This shaft carries a crawler's swinging track on the frame and turns it endlessly at 10°/s with 1,150 N m, 2,200 at the peak, while a separate 45 mm drive shaft spins inside it. From the inner end of the first bearing, it meets that bearing (bore 80.3 mm, 0 to 36.8 mm), a chain wheel with an 80 mm square hole (37.1 to 105.7) and four radial holes at 97 for 10 mm shoulder screws with M8 threads 13 mm long, a second bearing (bore 90.3, 106 to 133), and the track's 12 mm side plate at 175 to 187, with a 70 mm bore and eight 11 mm holes on a 160 mm circle. The drive shaft's bush, 55 mm outside and 24 mm long, must sit in the plate's end; half of a 1,095 kg vehicle may press on the track as far out as 365 mm, in sea water, and eight shafts are needed a year.

The inner shaft sets the size: a 50 mm bore clears it, and enough wall must remain for the wheel's screws. I mill four flats 79.9 mm apart on an 89.9 mm body. They drive the wheel and leave 15 mm of wall for 13 mm of M8 thread.

Diameters grow toward the track, from a 79.85 mm journal to 89.9 mm. The wheel slips on over the small end, and with its screws out the shaft can be drawn out through both bearings.

Worst bending is at the outer bearing: 5.4 kN × 232 mm = 1,250 N m, or 19 MPa in the hollow section. A 186 mm flange, 14 mm thick, has eight M10 threads for the side plate, and a 69.95 mm pilot centres it. Inside that end a 55 mm counterbore takes the drive shaft's bush.

It is turned from 316, whose bare journals can run in wet bushes as long as zinc anodes on the track keep the sea from pitting them. The flange's face stays unpainted, so that the anodes reach the shaft.

The model, in CadQuery:

```python
"""Flipper shaft. z runs outward from the vehicle's middle plane, toward the track; the inner end of the first bearing is at z = 460. Four shoulder screws stand on its flats and reach through the wheel's hub; the wheel lies between the two bushes, and so keeps the flipper on."""

import cadquery as cq

PLAY = 0.05  # off a pilot or a shaft's seat
SHOULDER_SCREW = {8: (6, 11, 13, 5.5, 4), 10: (8, 13, 16, 7, 5)}  # ISO 7379: thread, its length, head, its height, key
LEAD_IN = 0.5
TRACK_W = 720
PLATE_T = 12
PLATE_GAP = 146
PLATE_PILOT = 70
PLATE_IN = TRACK_W - PLATE_GAP / 2
HUB_PCD, HUB_SCREWS, HUB_FLANGE, HUB_FLANGE_T = 160, 8, 186, 14
BUSH_D = 55
BUSH_L = 24
FRAME_W = 860
CASE_PAD = (270, 60, 20)
BACK_W, BACK_T, COVER_W, COVER_T = FRAME_W / 2 + CASE_PAD[2], 20, 572, 20
CHAIN_W = (BACK_W + BACK_T + COVER_W) / 2
STRANDS = (-15.94, 15.94)
CHAIN_TOOTH_W = 16
PIVOT_D = 90
PIVOT_BORE = 50
PIVOT_COLLAR = 104
THRUST_T = 6
END_FLOAT = 0.3
PIVOT_END = 80
WHEEL_PIN = 10
WHEEL_PIN_W = 557
WHEEL_PINS = 4


def turned(*points):
    """The half section of a turned piece from (diameter, z) corners; a third number chamfers that corner."""
    spots, path = [cq.Vector(p[0] / 2, p[1]) for p in points], []
    for k, (spot, point) in enumerate(zip(spots, points)):
        neighbours = spots[k - 1], spots[(k + 1) % len(spots)]
        path += [spot + (n - spot).normalized() * point[2] for n in neighbours] if len(point) > 2 else [spot]
    return cq.Workplane("XZ").polyline([(p.x, p.y) for p in path]).close()


HUB_FROM, HUB_TO = CHAIN_W + STRANDS[0] - CHAIN_TOOTH_W / 2, COVER_W - THRUST_T - END_FLOAT
PIVOT_FROM = BACK_W + 10

start, collar, face, d, journal = PIVOT_FROM, COVER_W + COVER_T + 2, PLATE_IN - PLATE_T, PIVOT_D - 2 * PLAY, PIVOT_END - 3 * PLAY
end = PLATE_IN - 2
shaft = turned(
    (PIVOT_BORE, start, LEAD_IN), (journal, start, 1), (journal, HUB_FROM + 1), (d, HUB_FROM + 1, 1), (d, collar),
    (PIVOT_COLLAR, collar), (PIVOT_COLLAR, face - HUB_FLANGE_T, 4), (HUB_FLANGE, face - HUB_FLANGE_T, 1), (HUB_FLANGE, face, 1), (PLATE_PILOT - PLAY, face),
    (PLATE_PILOT - PLAY, end, LEAD_IN), (BUSH_D, end, LEAD_IN), (BUSH_D, end - BUSH_L - 1), (PIVOT_BORE, end - BUSH_L - 1),
).revolve(360, (0, 0, 0), (0, 1, 0))

screws = (
    cq.Workplane("XY", origin=(0, 0, face))
    .polarArray(HUB_PCD / 2, 0, 360, HUB_SCREWS)
    .circle(10 / 2)
    .extrude(-HUB_FLANGE_T)
)
shaft = shaft.cut(screws)

# Flats on a round; four leave a driving square.
across = PIVOT_END - 2 * PLAY
flats = (
    cq.Workplane("XY", origin=(0, 0, HUB_FROM))
    .rect(2 * across, 2 * across)
    .rect(across, across)
    .extrude(HUB_TO - HUB_FROM + 2 * PLAY)
)
shaft = shaft.cut(flats)

pin = cq.Workplane("YZ", origin=(0, 0, WHEEL_PIN_W)).circle(SHOULDER_SCREW[WHEEL_PIN][0] / 2).extrude(PIVOT_END / 2)
for k in range(WHEEL_PINS):
    shaft = shaft.cut(pin.rotate((0, 0, 0), (0, 0, 1), 360 * k / WHEEL_PINS))

result = shaft
```
